A rescue submersible's outer fairing needs one transverse support on the pressure hull, a steel cylinder of 900 mm outside radius. Measured from the hull's axis (y outward, h up, both sides alike), it holds a 4 mm skin whose outside has a 590 mm radius about y 370, h 590 and then drops straight to h 360, with M8 clearance holes at 65° and 30° on the arc and at h 400; a walkway lying at h 1176, held at y 340; and a side rail with its inner face at y 915, from h 30 to 110. Cable bundles of 190 mm at y 610, h 950 and 160 mm at y 250, h 1025 pass through, buoyancy boards are bonded to both faces, two deck hands (2 kN) may stand above it, and one is needed a year, for sea water.

The support has to hold a curved skin in shape and stand on a round hull, so I cut it as one flat arch from 16 mm S355 plate and weld it on. A single piece needs no tooling this way. Its inner edge is 0.1 mm clear of the hull as a root gap, and its outer edge has a 586 mm radius, the skin's inside.

The 16 mm is set by the edge: an M8 thread tapped into it keeps 4 mm of steel on each side. The skin and walkway screws all go in there, so no brackets are needed. A fourth skin hole on each side, at h 490, stays unused.

The outer bundle passes a large window that leaves a rim of at least 55 mm along skin and hull. The inner one has its own 170 mm hole. Toward the rail the leg tapers with the hull to about 15 mm at h 30, which is enough because the rail is welded along it. Two people's 2 kN is small for a plate this deep.

CAD program (FreeCAD, mm):

```python
"""Mid frame, drawn flat about the hull's axis: the brief's y is X here, its h is Y, and Z runs along the hull."""

import math
import FreeCAD as App
import Part
from FreeCAD import Vector

SEAM = 0.1
PITCH = {3: 0.5, 4: 0.7, 5: 0.8, 6: 1, 8: 1.25, 10: 1.5, 12: 1.75, 16: 2, 20: 2.5, 24: 3}
HULL_R = 900
SKIN_T = 4
FRAME_T = 16
FORE_ARC = (370, 590, 590)
FORE_RAIL_Y = 915
HEM_H = 360
LEG_H = 30
DECK_H = 1176
DECK_SCREW_IN = 30
WAYS = [((610, 950), 200), ((250, 1025), 170)]  # cable ways through floats and frames
FRAME_RIM, FRAME_WINDOW = 55, (505, 690, 845)  # the window round the outer way: inner edge, sill and outer edge


def polar(radius, angle, about=(0, 0)):
    return about[0] + radius * math.cos(math.radians(angle)), about[1] + radius * math.sin(math.radians(angle))


def tap(at, outward, d, depth):
    """A blind thread, drilled three pitches deeper."""
    drill = Part.makeCylinder((d - PITCH[d]) / 2, depth + 3 * PITCH[d], at, -outward)
    thread = Part.makeCylinder(d / 2, depth + d, at + outward * d, -outward)
    return thread.fuse(drill)


def skin_screws(arc):
    """(y, height, slope of the normal) of the skin's screw holes on one side, at its outer face."""
    y, h, r = arc
    return [(*polar(r, a, (y, h)), a) for a in (65, 30)] + [(y + r, HEM_H + up, 0) for up in (130, 40)]


def cut_ways(ways=WAYS):
    return [Part.makeCylinder(d / 2, FRAME_T, Vector(s * y, h, 0)) for (y, h), d in ways for s in (-1, 1)]


def frame_windows(arc, hull_r, inner=FRAME_WINDOW[0]):
    sill, outer = FRAME_WINDOW[1:]
    window = Part.makeCylinder(arc[2] - SKIN_T - FRAME_RIM, FRAME_T, Vector(arc[0], arc[1], 0))
    window = window.common(Part.makeBox(outer - inner, DECK_H - sill, FRAME_T, Vector(inner, sill, 0)))
    window = window.cut(Part.makeCylinder(hull_r + FRAME_RIM, FRAME_T))
    return [window, window.mirror(Vector(0, 0, 0), Vector(1, 0, 0))]


arc = FORE_ARC
hull_r = HULL_R
rail_y = FORE_RAIL_Y

y, h, r = arc[0], arc[1], arc[2] - SKIN_T
mid_y, mid_h = polar(r, 45, (y, h))
lower = Part.makePolygon([
    Vector(-(y + r), h, 0),
    Vector(-(y + r), HEM_H, 0),
    Vector(-rail_y, HEM_H, 0),
    Vector(-rail_y, LEG_H, 0),
    Vector(rail_y, LEG_H, 0),
    Vector(rail_y, HEM_H, 0),
    Vector(y + r, HEM_H, 0),
    Vector(y + r, h, 0),
])
outline = Part.Wire(lower.Edges + [
    Part.Arc(Vector(y + r, h, 0), Vector(mid_y, mid_h, 0), Vector(y, h + r, 0)).toShape(),
    Part.LineSegment(Vector(y, h + r, 0), Vector(-y, h + r, 0)).toShape(),
    Part.Arc(Vector(-y, h + r, 0), Vector(-mid_y, mid_h, 0), Vector(-(y + r), h, 0)).toShape(),
])
frame = Part.Face(outline).extrude(Vector(0, 0, FRAME_T))
frame = frame.cut(Part.makeCylinder(hull_r + SEAM, FRAME_T))
frame = frame.cut(frame_windows(arc, hull_r) + cut_ways(WAYS[1:]))

taps = []
for s in (-1, 1):
    taps.append(tap(Vector(s * (y - DECK_SCREW_IN), DECK_H, FRAME_T / 2), Vector(0, 1, 0), 8, 18))
    for a, b, slope in skin_screws(arc):
        ny, nh = polar(1, slope)
        taps.append(tap(Vector(s * (a - SKIN_T * ny), b - SKIN_T * nh, FRAME_T / 2), Vector(s * ny, nh, 0), 8, 18))
frame = frame.cut(taps)

result = frame.removeSplitter()
Part.show(result)
```
